This part is the pressure body of a small air gripper: a 16 mm piston runs in it at up to 7 bar and 60 °C. Positions count from its front face; the rear face is at 47 mm. A front cover, 30 × 20 mm, enters the bore with a 15.92 mm spigot, 8.5 mm long, and is held by two M3 screws 11 mm either side of the axis that reach 5.5 mm in. A rear cover has a 14 mm nose from 34.9 to 38.4 mm, then a 15.92 mm body and a 16.9 mm rim from 43 to 44.4 mm; a 17 × 1 internal circlip holds it. At full forward stroke the piston's sealing lands begin at 13.1 mm. Two M5 air ports belong on one narrow side, and the user's 4 mm round switches must clip along the body. Seals measure up to 16.6 mm before they enter. We need 5,000 a year.

The switches need undercut grooves along the whole body, so I extrude the section in 6063-T6: 4.3 mm round grooves behind 3.4 mm mouths, two on each broad face. The 30 × 20 mm outline matches the front cover. It leaves 2 mm above the bore, less a 0.2 mm score line, and 1.6 mm beside the grooves, where 7 bar gives 0.7 × 8 / 1.6 = 3.5 MPa.

The ports sit at 12.5 and 37.5 mm. The front one stays just clear of the piston's lands, and the rear one opens beside the cover's 14 mm nose. Each M5 hole stops short of the bore, and a 1 mm orifice finishes the way and throttles the piston.

Both ends of the 16 mm bore open to 17 mm over a 1.2 mm taper, wider than any free seal. The circlip's groove is 17.8 mm in diameter and 1.1 mm wide. The bore is honed after the cross holes are drilled, then hard-anodised against wear.

CAD program (OpenSCAD, mm):

```openscad
// Cylinder tube.

$fn = 96;
eps = 0.01;

WIDTH = 30;
HEIGHT = 20;
BORE = 16;
BREAK = 0.3;
SEAL_RAMP = [1.2, 0.5];  // along and across: the lead-in at each end of the bore, wider at its mouth than the seals
TAP_DRILL = [[3, 2.5], [4, 3.3], [5, 4.2]];
HSS_POINT = 118;
TUBE_L = 47;
TUBE_CORNER = 1.5;
// C-slots for 4 mm round cylinder switches
SLOT_Y = 9.3;
SLOT_MOUTH = 3.4;
SLOT_D = 4.3;
SLOT_SINK = 2.8;
FLUTE_Z = 5;
FLUTE_W = 1.2;
FLUTE_DEPTH = 0.6;
SCORE_W = 0.8;
SCORE_DEPTH = 0.2;
// M5 x 0.8 air ports: the front one opens, the rear one closes
PORT = 5;
PORT_X = [12.5, 37.5];
PORT_MOUTH = 5.6;
PORT_THREAD = 4.5;
PORT_DEPTH = 5.7;
ORIFICE = 1;  // the orifices throttle the piston
COVER_SEAT_D = BORE + 2 * SEAL_RAMP[1];
COVER_SEAT_L = 4;
CLIP_GROOVE_D = 17.8;
CLIP_GROOVE_W = 1.1;
TIE = 3;
TIE_Y = 11;
TIE_THREAD = 6.5;
TIE_DEPTH = 7.5;
TIE_HOLE = 3.4;
COVER_RIM_L = 1.4;
CLIP_PLAY = 0.1;
CLIP_X = TUBE_L - COVER_SEAT_L + COVER_RIM_L + CLIP_PLAY;

// The room inside the tube, along z from its front end.
module tube_inside() {
    seat = TUBE_L - COVER_SEAT_L;
    rotate_extrude()
        polygon([
            [0, -eps],
            [BORE / 2 + SEAL_RAMP[1], -eps],
            [BORE / 2 + SEAL_RAMP[1], 0],
            [BORE / 2, SEAL_RAMP[0]],
            [BORE / 2, seat - SEAL_RAMP[0]],
            [COVER_SEAT_D / 2, seat],
            [COVER_SEAT_D / 2, TUBE_L - BREAK],
            [COVER_SEAT_D / 2 + BREAK, TUBE_L],
            [COVER_SEAT_D / 2 + BREAK, TUBE_L + eps],
            [0, TUBE_L + eps]
        ]);
    translate([0, 0, CLIP_X])
        cylinder(d = CLIP_GROOVE_D, h = CLIP_GROOVE_W);
}

// The room of a blind tapped hole that goes down from z = 0.
module tapped_hole(size, thread, depth, mouth, point = HSS_POINT) {
    r = size / 2;
    core = lookup(size, TAP_DRILL) / 2;
    rotate_extrude()
        polygon([
            [0, eps],
            [0, -depth - core / tan(point / 2)],
            [core, -depth],
            [core, -thread],
            [r, -thread],
            [r, r - mouth / 2],
            [mouth / 2, 0],
            [mouth / 2, eps]
        ]);
}

// The outside of the extruded profile.
module tube_section() {
    difference() {
        offset(r = TUBE_CORNER)
            square([WIDTH - 2 * TUBE_CORNER, HEIGHT - 2 * TUBE_CORNER], center = true);
        for (sx = [-1, 1], sy = [-1, 1]) {
            translate([sx * SLOT_Y, sy * (HEIGHT / 2 - SLOT_SINK)])
                circle(d = SLOT_D);
            translate([sx * SLOT_Y, sy * HEIGHT / 2])
                square([SLOT_MOUTH, 2 * SLOT_SINK], center = true);
            translate([sx * WIDTH / 2, sy * FLUTE_Z])
                square([2 * FLUTE_DEPTH, FLUTE_W], center = true);
        }
        for (sy = [-1, 1])
            translate([0, sy * HEIGHT / 2])
                polygon([[-SCORE_W / 2, 0], [0, -SCORE_DEPTH], [SCORE_W / 2, 0], [0, SCORE_DEPTH]]);
    }
}

difference() {
    rotate([90, 0, 90])
        linear_extrude(TUBE_L)
            tube_section();
    rotate([0, 90, 0])
        tube_inside();
    for (x = PORT_X)
        translate([x, -WIDTH / 2, 0])
            rotate([90, 0, 0]) {
                tapped_hole(PORT, PORT_THREAD, PORT_DEPTH, PORT_MOUTH);
                translate([0, 0, -WIDTH / 2])
                    cylinder(d = ORIFICE, h = WIDTH / 2);
            }
    for (y = [-TIE_Y, TIE_Y])
        translate([0, y, 0])
            rotate([0, -90, 0])
                tapped_hole(TIE, TIE_THREAD, TIE_DEPTH, TIE_HOLE);
}
```
